This is the visible top of a round mop robot, 190 mm across where it meets the shell at 48 mm above the floor. There a 2 mm lip of 92.65 mm radius centres it, and four screws come up at 85 mm radius, at 20°, 160°, 225° and 315°.

A folding handle and its trim fill a ring from 55 to 68 mm radius, down to 57 mm; the handle's 5 mm pegs lie at y = 4, 61.5 mm high and 47.5 to 55 mm off centre. A central disc of 53.8 mm radius stands on the cover and holds the pegs down from above. Screws from below fasten the disc at x = ±45, y = −4 and 12, and the trim at 61.5 mm radius, 196° and 344°. Fingers reach the handle from the rear. The tank's 11.3 mm filler neck ends there at (−3, 74.2), 57 mm high. A foam gasket round it, squeezed from 2 to 1.4 mm between tank and cover, seals the gap. Electronics rise through the middle, within x = ±37 and y = −55.5 to 38. Spilt water must miss them and reach two drain pipes, 6.6 mm in bore, at 66 mm radius, 17° and 163°, their tops at 53.5 mm. Three things below must be kept from rising: the cell, which lies along x at y = −75.5 with its top at 48.6 mm; the pump, at x = −74.5 from y = −28 to 6, top at 41 mm; and the nozzle at (−89, 2), top at 35.7 mm. Lifting puts 9 N on it, and a hand may push on with 39 N when the handle is at its stop on the trim. 100,000 a year.

Looks, water and lifting all meet in this piece. ABS moulds with a good gloss from a polished cavity and is stiff enough at 1.8 mm. The 9 N spreads over four screw bosses. The pegs lie nearer the rear pair, which takes about 3.2 N a boss, the front pair 1.3 N.

The handle's stop is the harder case. 39 N at the grip, 57.5 mm from the pegs, against a stop only 8.15 mm from them, press on the trim with about 275 N and pull the pegs against the disc with about 235 N. Both loads end in this cover's 1.8 mm floor. The sum for lifting doesn't cover that, so moulded covers must bear this push in a trial before release.

The face is slightly domed and runs down into a skirt that fits over the shell's lip. Inside 69 mm radius it drops to a floor at 57 mm, the channel in which handle and trim lie. A notch 23 mm wide opens this channel to the rear for the fingers, and the filler neck comes up through its floor. So water that overflows in filling lands in the channel.

A dam 4.5 mm high and 1.4 mm thick surrounds the opening over the electronics and keeps the water out. Two holes of about 4 mm drain the channel through 6 mm spouts, which reach 2 mm into the drain pipes.

Two short ribs with half-round seats carry the handle's pegs from below. Longer ribs underneath hold down cell, pump and nozzle.

Under a glossy 1.8 mm face about 1.1 mm is the usual limit for a rib's root; above it, sink marks show on top. With 0.9 mm at the free edge and 0.75° of draft these ribs would be 1.2 to 1.6 mm thick where they meet the face. So they have 0.6 mm and 0.5°, which gives 0.8 to 1.0 mm.

The four screw bosses' walls are 1.8 mm at the root. There a ring groove, 0.5 to 0.6 mm deep in the underside of the face, and a screw hole cored to the same depth leave 1.3 mm of face. The largest ball that fits into a root is t + w²/4t across, for a face t and a rib or wall w. At the limit that is 1.8 + 1.1²/7.2 = 1.97 mm. A boss without the groove would have 1.8 + 1.8²/7.2 = 2.25 mm; with it, it has 1.3 + 1.8²/5.2 = 1.92 mm. The groove follows the slope of the face, as a level one would leave only 0.9 mm at its outer side.

The part in CadQuery (millimetres):

```python
"""Top cover."""

from math import atan2, cos, degrees, dist, radians, sin, tan
import cadquery as cq


def polar(r, angle, centre=(0, 0)):
    return centre[0] + r * cos(radians(angle)), centre[1] + r * sin(radians(angle))


def bearing_to(a, b):
    return degrees(atan2(b[1] - a[1], b[0] - a[0]))


WALL, DRAFT = 1.8, 0.75
FACE_RIB, FACE_DRAFT = 0.6, 0.5  # slimmer ribs under the glossy face, against sink marks
PILOT_D = 2.1
CLEAR_D = 2.9
BOSS_D = 5.2
BODY_R, SEAM_Z, EDGE_Z = 95, 48, 62
CHANNEL_R, CHANNEL_TOP, CHANNEL_Z = 69, 64.7, 57
DAM_TOP, DAM_T, DAM_REAR = 61.5, 1.4, (20, 38)  # wall round the opening over the electrics
SPILLS = [polar(66, a) for a in (17, 163)]
SPILL_D = 4
SPOUT_D = 6
SPOUT_Z = 51.5
RING_R0 = 55
RING_R1 = 68
HANDLE_Y = 4
HANDLE_Z = 61.5
PEG_D = 5
PEG_X = 47.5
FINGER_W, FINGER_Y = 23, 80.5
DISC_CROWN_Z = 69
DISC_SCREWS = [(sx * 45, HANDLE_Y + sy * 8) for sx in (1, -1) for sy in (1, -1)]
TRIM_SCREWS = [polar((RING_R0 + RING_R1) / 2, a) for a in (196, 344)]
TRIM_PAD = 0.8  # under their heads
PILLAR_R, PILLAR_ANGLES = 85, (20, 160, 225, 315)
PILLARS = [polar(PILLAR_R, a) for a in PILLAR_ANGLES]
DECK_Z = 27.2
DECK_TOP = DECK_Z + WALL
CELL_D = 18.6
CELL_Y = -75.5
CELL_Z, CELL_RIBS = DECK_TOP + 1 + CELL_D / 2, (-20, 20)
FILLER = (-3, 74.2)
NECK_D = 11.4
WATER_Z = 33.5
PUMP_X = -74.5
PUMP_Y = 6
PUMP_H = 12
PUMP_RIBS = (PUMP_Y - 7, PUMP_Y - 26)
NOZZLE = (-89, 2)
NOZZLE_TOP = WATER_Z + 2.2
BOARD_CORNERS = [(37, -9.5), (37, -32), (24.5, -43), (17.5, -55.5)]  # its right half


def posts(spots, root, tip, d, draft=DRAFT):
    """Round bosses or cored holes, d across at the tip and wider at the root by the draft."""
    wide, high = d + 2 * abs(tip - root) * tan(radians(draft)), abs(tip - root)
    lower, upper = (wide, d) if tip > root else (d, wide)
    cone = cq.Solid.makeCone(lower / 2, upper / 2, high)
    return (
        cq.Workplane("XY", origin=(0, 0, min(root, tip)))
        .pushPoints(spots)
        .eachpoint(lambda loc: cone.moved(loc), True)
    )


def rounds(spots, z0, z1, d):
    """Plain pins or pin holes."""
    return (
        cq.Workplane("XY", origin=(0, 0, min(z0, z1)))
        .pushPoints(spots)
        .circle(d / 2)
        .extrude(abs(z1 - z0))
    )


def drafted(plan, root, tip, draft=DRAFT):
    """Extrudes a sketch from its root to its tip, narrowing by the draft."""
    upright = cq.Workplane("XY").placeSketch(plan).extrude(abs(tip - root), taper=draft)
    if tip < root:
        upright = upright.mirror("XY")
    return upright.translate((0, 0, root))


def oblong(x0, x1, y0, y1, radius):
    return (
        cq.Sketch()
        .push([((x0 + x1) / 2, (y0 + y1) / 2)])
        .rect(x1 - x0, y1 - y0)
        .reset()
        .vertices()
        .fillet(radius)
    )


def rib(a, b, root, tip, thick, draft=DRAFT):
    """A drafted rib from a to b, thick at its free edge."""
    wide = thick + 2 * abs(tip - root) * tan(radians(draft))
    plan = (
        cq.Sketch()
        .push([((a[0] + b[0]) / 2, (a[1] + b[1]) / 2)])
        .rect(dist(a, b), wide, angle=bearing_to(a, b))
        .reset()
    )
    return drafted(plan, root, tip, draft)


def dam_plan(margin):
    """The opening over control board and slip ring, grown by a margin"""
    rear_x, rear_y = DAM_REAR
    half = [DAM_REAR, (BOARD_CORNERS[0][0], rear_y + rear_x - BOARD_CORNERS[0][0]), *BOARD_CORNERS[1:]]
    points = [(-x, y) for x, y in half] + half[::-1]
    wire = cq.Wire.makePolygon([(x, y, 0) for x, y in points], close=True)
    return cq.Sketch().face(wire.offset2D(0.7 + margin, "intersection")[0])


under, middle = CHANNEL_Z - WALL, (BODY_R + CHANNEL_R) / 2
crown = (EDGE_Z + CHANNEL_TOP) / 2 + 0.3
profile = (
    cq.Workplane("XY")
    .moveTo(BODY_R - 0.25, EDGE_Z)
    .threePointArc((middle, crown), (CHANNEL_R, CHANNEL_TOP))
    .lineTo(CHANNEL_R - 0.15, CHANNEL_Z)
    .lineTo(0, CHANNEL_Z)
    .lineTo(0, under)
    .lineTo(CHANNEL_R + WALL - 0.15, under)
    .lineTo(CHANNEL_R + WALL, CHANNEL_TOP - WALL)
    .threePointArc((middle, crown - WALL), (BODY_R - WALL - 0.2, EDGE_Z - WALL))
    .lineTo(BODY_R - WALL, SEAM_Z)
    .lineTo(BODY_R - 0.4, SEAM_Z)
    .lineTo(BODY_R, SEAM_Z + 0.4)
    .close()
)
section = cq.Sketch().face(profile.val())
for r, z, radius in ((BODY_R, EDGE_Z, 1), (CHANNEL_R, CHANNEL_TOP, 0.6), (BODY_R - WALL, EDGE_Z - WALL, 0.6)):
    section = section.reset().vertices(cq.selectors.NearestToPointSelector((r, z, 0))).fillet(radius)
cover = cq.Workplane("XZ").placeSketch(section.reset()).revolve(360, (0, 0), (0, 1))

# finger notch
half = FINGER_W / 2
notch = drafted(
    oblong(-half - WALL, half + WALL, CHANNEL_R - 8, FINGER_Y + WALL, 5), crown - 0.5, under
).cut(rounds([(0, 0)], CHANNEL_Z - 0.5, DISC_CROWN_Z, 2 * CHANNEL_R + WALL))
cover = (
    cover.union(notch)
    .cut(drafted(oblong(-half, half, CHANNEL_R - 10, FINGER_Y, 3.5), CHANNEL_TOP + 0.5, CHANNEL_Z, 1.5))
    .cut(rounds([FILLER], under, CHANNEL_Z, NECK_D + 0.4))
)

# a dam keeps spilt water in the channel, and two spouts lead it through the deck to the pad
cover = (
    cover.union(drafted(dam_plan(DAM_T), CHANNEL_Z, DAM_TOP))
    .cut(drafted(dam_plan(0), DAM_TOP, under))
    .union(posts(SPILLS, under, SPOUT_Z, SPOUT_D))
    .cut(posts(SPILLS, CHANNEL_Z, SPOUT_Z, SPILL_D - 0.2))
)

# cradles of the handle's pegs
for side in (1, -1):
    x = side * (PEG_X + 2.2)
    peg = (
        cq.Workplane("YZ", origin=(side * PEG_X, HANDLE_Y, HANDLE_Z))
        .circle((PEG_D + 0.3) / 2)
        .extrude(side * (RING_R0 - PEG_X))
    )
    cover = cover.union(
        rib((x, HANDLE_Y - 4.8), (x, HANDLE_Y + 4.8), CHANNEL_Z, HANDLE_Z, 2.4)
    ).cut(peg)
cover = cover.union(posts(TRIM_SCREWS, under, under - TRIM_PAD, BOSS_D + 0.6)).cut(
    rounds(DISC_SCREWS + TRIM_SCREWS, under - TRIM_PAD, CHANNEL_Z, CLEAR_D)
)

# bosses, and ribs that hold down cell, pump and nozzle
ceiling = EDGE_Z - 0.6
# grooves round the bosses' roots follow the face's slope and leave 1.3 of it
grooves = (
    cq.Workplane("XZ")
    .polyline([
        (PILLAR_R - 5, SEAM_Z),
        (PILLAR_R + 5, SEAM_Z),
        (PILLAR_R + 5, ceiling),
        (PILLAR_R - 5, ceiling + 1.2),
    ])
    .close()
    .revolve(360, (0, 0), (0, 1))
    .intersect(posts(PILLARS, ceiling - 1, ceiling + 1.5, BOSS_D + 2.4))
)
cover = cover.cut(grooves).union(posts(PILLARS, ceiling + 1.1, SEAM_Z, BOSS_D))

# cored holes for the tapping screws
pilot_end = ceiling + 0.6
pilot_tip_d = PILOT_D - (pilot_end - SEAM_Z) * tan(radians(0.55))
cover = cover.cut(posts(PILLARS, SEAM_Z, pilot_end, pilot_tip_d, 0.55)).cut(
    posts(PILLARS, SEAM_Z, SEAM_Z + 0.3, PILOT_D, 45)
)

for x in CELL_RIBS:
    cover = cover.union(
        rib((x, CELL_Y + 5.2), (x, CELL_Y - 5), ceiling + 1.8, CELL_Z + CELL_D / 2 + 0.4, FACE_RIB, FACE_DRAFT)
    )
for y in PUMP_RIBS:
    cover = cover.union(
        rib((PUMP_X + 5, y), (PUMP_X - 5, y), ceiling + 2, DECK_TOP + PUMP_H, FACE_RIB, FACE_DRAFT)
    )
cover = cover.union(
    rib(
        (NOZZLE[0], NOZZLE[1] - 4), (NOZZLE[0], NOZZLE[1] + 2),
        ceiling + 0.6, NOZZLE_TOP + 0.3, FACE_RIB, FACE_DRAFT,
    )
)

result = cover
```
